- Joins a mower's blade disc to its motor shaft. Heights are up from the blades, mm.
- Shaft: 8 in diameter, end face at 11, tapped M4 in the end. A flat 3.5 from the axis runs from the end up to 23. The motor's face boss begins at 24.5.
- Disc: plastic, 3 thick, top face at 10, centre hole 14.1. Three M4 screws come up through it on a 28 circle.
- A splash shield with a 43 opening is slipped over the hub from below after the hub is on the shaft; it then sits from 17 upward.
- 2,500 rpm; 0.23 N m, peak 0.35 N m, with hard braking. The disc must run true, and the hub must not come loose or drop.
- Wet clippings. 100,000 a year.

Running true at 2,500 rpm matters more here than strength, so I turn the hub from 6061-T6 bar. The bore, the disc's seat and its pilot are all round the same axis, and aluminium doesn't rust in wet grass.

The flange is 40 mm across, the most that comfortably passes the shield's 43 mm opening. It backs the plastic disc at height 10, and a 14 mm pilot below centres it. Three tapped M4 holes in the flange, 5 mm thick, take the disc's screws, so the disc comes off without disturbing the hub.

Above the flange an 18 mm body grips the shaft up to 23 mm, short of the motor. The 8.02 mm bore stops at a web 3.5 mm thick. The shaft's end rests on it, and a screw through the web into the shaft keeps the hub from dropping. An M4 set screw at 17.6 mm bears on the flat and carries torque and braking. Two separate screws hold it, so one loose screw doesn't release the disc. Vibration and hard braking work on all the screws at once, though, so these two and the disc's three are set with thread locker.

The part in build123d (millimetres):

```python
"""Disc hub."""

import math
from build123d import *

DRAFT = 0.6  # least draft of mouldings, degrees
DISC_SEAT = 10
DISC_PCD = 28
HUB_FLANGE, HUB_BODY, HUB_PILOT, HUB_SET_Z = (40, 15), (18, 23), (14, 7.5), 17.6  # diameter and height
SPINDLE_D = 8
SPINDLE_END = 11
SIDE = Plane.XZ  # sketches of x and z; its normal points to -y


def slope(degrees):
    return math.tan(math.radians(degrees))


def outline(corners, z=0.0, grow=0.0):
    """A closed wire through rounded corners (x, y, radius), moved outward by grow."""
    points = [Vector(c[0], c[1], z) for c in corners]
    way = math.copysign(1, sum(a.cross(b).Z for a, b in zip(points, points[1:] + points[:1])))
    bends = []
    for k, (p, corner) in enumerate(zip(points, corners)):
        a, b = (p - points[k - 1]).normalized(), (points[(k + 1) % len(points)] - p).normalized()
        turn = math.atan2(a.cross(b).Z, a.dot(b)) * way
        p += Vector(a.Y + b.Y, -a.X - b.X) * (way * grow / (1 + a.dot(b)))
        reach = max(corner[2] + math.copysign(1, turn) * grow, 0.3) * math.tan(abs(turn) / 2) if corner[2:] and corner[2] else 0
        bends.append((p - a * reach, a, p + b * reach, reach))
    edges = []
    for (start, heading, end, reach), following in zip(bends, bends[1:] + bends[:1]):
        edges += ([Edge.make_tangent_arc(start, heading, end)] if reach else []) + [Edge.make_line(end, following[0])]
    return Wire(edges)


def peg(x, y, z0, z1, d, draft=DRAFT, on=Plane.XY):
    """A boss or hole of diameter d at z0 that narrows toward z1 by the draft."""
    base, height = Plane((x, y, z0), x_dir=(0.6, 0.8, 0), z_dir=(0, 0, z1 - z0)), abs(z1 - z0)
    return on * (Solid.make_cone(d / 2, d / 2 - height * slope(draft), height, base) if draft else Solid.make_cylinder(d / 2, height, base))


def turned(profile, x=0.0, y=0.0):
    """A profile of (r, z) or (r, z, corner radius) revolved about an upright axis."""
    return Pos(x, y) * Rot(Z=53) * Solid.revolve(SIDE * Face(outline(profile)), 360, Axis.Z)


def hub_profile():
    """The hub's outside, from the disc's pilot up."""
    (pilot, foot), (flange, back), (body, top), c = HUB_PILOT, HUB_FLANGE, HUB_BODY, 0.5
    return [(pilot / 2 - c, foot), (pilot / 2, foot + c), (pilot / 2, DISC_SEAT), (flange / 2 - c, DISC_SEAT), (flange / 2, DISC_SEAT + c), (flange / 2, back - c), (flange / 2 - c, back),
            (body / 2, back), (body / 2, top - c), (body / 2 - c, top)]


bore, top = SPINDLE_D / 2 + 0.01, HUB_BODY[1]
with BuildPart() as hub:
    add(turned([(2.25, HUB_PILOT[1]), *hub_profile(), (bore + 0.4, top), (bore, top - 0.4), (bore, SPINDLE_END), (2.25, SPINDLE_END)]))
    with PolarLocations(DISC_PCD / 2, 3, 60):
        Hole(2, 50)  # M4
    add(peg(0, HUB_SET_Z, 0, 12, 4, 0, on=Plane.YZ), mode=Mode.SUBTRACT)  # M4 set screw on the shaft's flat

result = hub.part
```
